Ten live terminals lie in open channels at the foot of an electricity meter; this part covers them. Datum: centreline x, foot y, wall z, in mm.

- Terminal block: top z 28, x ±55, from y 9.9 to a bulkhead at 37.7. Notches in its flanks, below z 16.2 and up to y 25, reach in to x ±54.
- Terminals: tops z 18, mouths y 12, at x −48,−38,−28,−16,−6,4,16,26,36,48. Their mouths must not lift.
- Clamp screws: heads 8, at y 18.5 and 27 on each terminal. They must turn, yet stay captive.
- Guard: a sheet 106 x 22.8 x 0.8 over x ±53, y 8–30.8, slid in from below; 3 mm hole at (−22,13).
- Port board: underside z 33, x −10.8 to 30.8, from y 30.5. Screwdrivers press on its connector.
- Wall screws: (±60.5,11), heads up to 11, fitted past this part.

Voltage 380 V. We build 50,000 a year.

One injection moulding in PC V0 covers the terminals, keeps their screws in and guides the guard. PC is tough enough for snap clips, and V0 suits the live parts beneath.

The plate is 1.8 mm thick and ends at x ±54.5, 0.5 mm clear of the wall screws' largest heads. Its twenty 6.5 mm holes pass a screwdriver but not the 8 mm clamp heads. Ten fingers reach down to 0.1 mm above the terminals and stop their mouths lifting.

Each clip arm is 1.5 mm thick, with its barb 12 mm below the plate. It bends about 0.6 mm over the block's flank, a strain of 1.5 x 1.5 x 0.6 / 12² = 0.9%.

A 1.3 mm rib rises to z 33 and supports the port board under its connector.

Four hooks hold the guard with 1.1 mm under their lips, and a 0.5 mm pip catches its hole. Windows beneath the lips and above the barbs let the tool form both without slides.

CAD program (CadQuery, mm):

```python
"""Block cap."""

import math
import cadquery as cq

SIDES = (-1, 1)
RIB_DRAFT = 0.5
SHUT_OFF = 3
SEAM = 38.5
HOOK_W, HOOK_T, HOOK_LIP = 4, 1.3, 1.4
POLE_PITCH, PHASES, NEUTRAL = 10, [-38 + 32 * k for k in range(3)], 48
POLES = [x + k * POLE_PITCH for x in PHASES for k in (-1, 0, 1)] + [NEUTRAL]
TERMINAL_H = 12
TERMINAL_Y = 12
TERMINAL_Z = 6
CLAMPS = (6.5, 15)
CLAMP_SCREWS = [(x, TERMINAL_Y + y) for x in POLES for y in CLAMPS]
BLOCK_HALF, BLOCK_FOOT, BLOCK_TOP, CAP_T = 55, TERMINAL_Y - 2.1, 28, 1.8
BULKHEAD = SEAM - 0.8
CLIP_Y = 21
CLIP_Z = 16
CLIP_HALF = 5
CAP_FOOT, CAP_TOP, GUARD, GUARD_T, GUARD_PIP = BLOCK_FOOT - 0.5, BLOCK_TOP + CAP_T, (-53, 53, 8, 30.8), 0.8, (PHASES[0] + 16, 13)
GUARD_HOOKS, GUARD_WAY = [(s * (GUARD[1] + 0.2), y) for s in SIDES for y in (14, 28)], CAP_TOP + GUARD_T + 0.2
PORT_Z = 33
STRIP_AT, STRIP = (10, 35), (40.6, 7.8, 10)


def pad(x0, x1, y0, y1, z0, z1, taper=0):
    """A drafted pad or pocket."""
    return (
        cq.Workplane("XY", origin=((x0 + x1) / 2, (y0 + y1) / 2, z0))
        .rect(abs(x1 - x0), abs(y1 - y0))
        .extrude(z1 - z0, taper=taper)
    )


def hooks(body, places, z0, z1):
    """Lips over the side edges of a sheet whose face is at z1, each over a window in the deck."""
    for x, y in places:
        lip, back = x - math.copysign(HOOK_LIP, x), x + math.copysign(HOOK_T, x)
        body = body.union(pad(lip, back, y - HOOK_W / 2, y + HOOK_W / 2, z0, z1 + HOOK_T, taper=RIB_DRAFT))
    for x, y in places:
        lip = x - math.copysign(HOOK_LIP, x)
        body = body.cut(pad(lip, x, y - HOOK_W / 2, y + HOOK_W / 2, z0, z1 + 0.1))
    return body


def clip_window():
    """Over the barb of the cap's right clip."""
    z0, z1 = CLIP_Z - 0.1, CAP_TOP
    grow = (z1 - z0) * math.tan(math.radians(SHUT_OFF))
    left0, left1 = BLOCK_HALF - 1, BLOCK_HALF - 1 - grow
    right0, right1 = [BLOCK_HALF + 0.22 + (z - CLIP_Z) * math.tan(math.radians(RIB_DRAFT)) for z in (z0, z1)]
    return (
        cq.Workplane("XY", origin=(0, CLIP_Y, z0))
        .moveTo((left0 + right0) / 2, 0)
        .rect(right0 - left0, 5)
        .workplane(offset=z1 - z0)
        .moveTo((left1 + right1) / 2, 0)
        .rect(right1 - left1, 5 + 2 * grow)
        .loft(ruled=True)
    )


inner, outer = BLOCK_HALF + 0.1, BLOCK_HALF + 1.6

barb = (
    cq.Workplane("XZ", origin=(inner, CLIP_Y, CLIP_Z - 0.1))
    .polyline([(0.5, 0), (-0.8, 0), (-0.8, -0.6), (0.2, -2.5), (0.5, -2.5)])
    .close()
    .extrude(2.5, both=True)
)

cap = (
    pad(0, BLOCK_HALF - 0.5, CAP_FOOT, BULKHEAD, CAP_TOP, BLOCK_TOP)  # passes a wall screw's head of 11
    .union(pad(0, outer, CLIP_Y - CLIP_HALF, CLIP_Y + CLIP_HALF, CAP_TOP, BLOCK_TOP))
    .union(pad(inner, outer, CLIP_Y - CLIP_HALF, CLIP_Y + CLIP_HALF, BLOCK_TOP, CLIP_Z - 2.6, taper=RIB_DRAFT))
    .union(barb)
    .cut(clip_window())
    .mirror("YZ", union=True)
)

# fingers hold the terminals' mouths down
fingers = (
    cq.Workplane("XY", origin=(0, 0, BLOCK_TOP))
    .pushPoints([(x, TERMINAL_Y + 1.3) for x in POLES])
    .rect(5, 1.4)
    .extrude(TERMINAL_Z + TERMINAL_H + 0.1 - BLOCK_TOP, taper=RIB_DRAFT)
)
cap = cap.union(fingers)

# bears the port board under its connector
strip_x, strip_y = STRIP_AT[0], STRIP_AT[1] - STRIP[1] / 2
cap = cap.union(
    pad(strip_x - STRIP[0] / 2, strip_x + STRIP[0] / 2, strip_y, strip_y + 1.3, CAP_TOP, PORT_Z, taper=RIB_DRAFT)
)

cap = hooks(cap, GUARD_HOOKS, BLOCK_TOP, GUARD_WAY)

pip = cq.Workplane("XY", origin=(*GUARD_PIP, CAP_TOP)).circle(2.8 / 2).extrude(0.5, taper=30)
cap = cap.union(pip)

screw_holes = (
    cq.Workplane("XY", origin=(0, 0, BLOCK_TOP))
    .pushPoints(CLAMP_SCREWS)
    .circle(6.5 / 2)
    .extrude(CAP_T)
)
cap = cap.cut(screw_holes)

result = cap
```
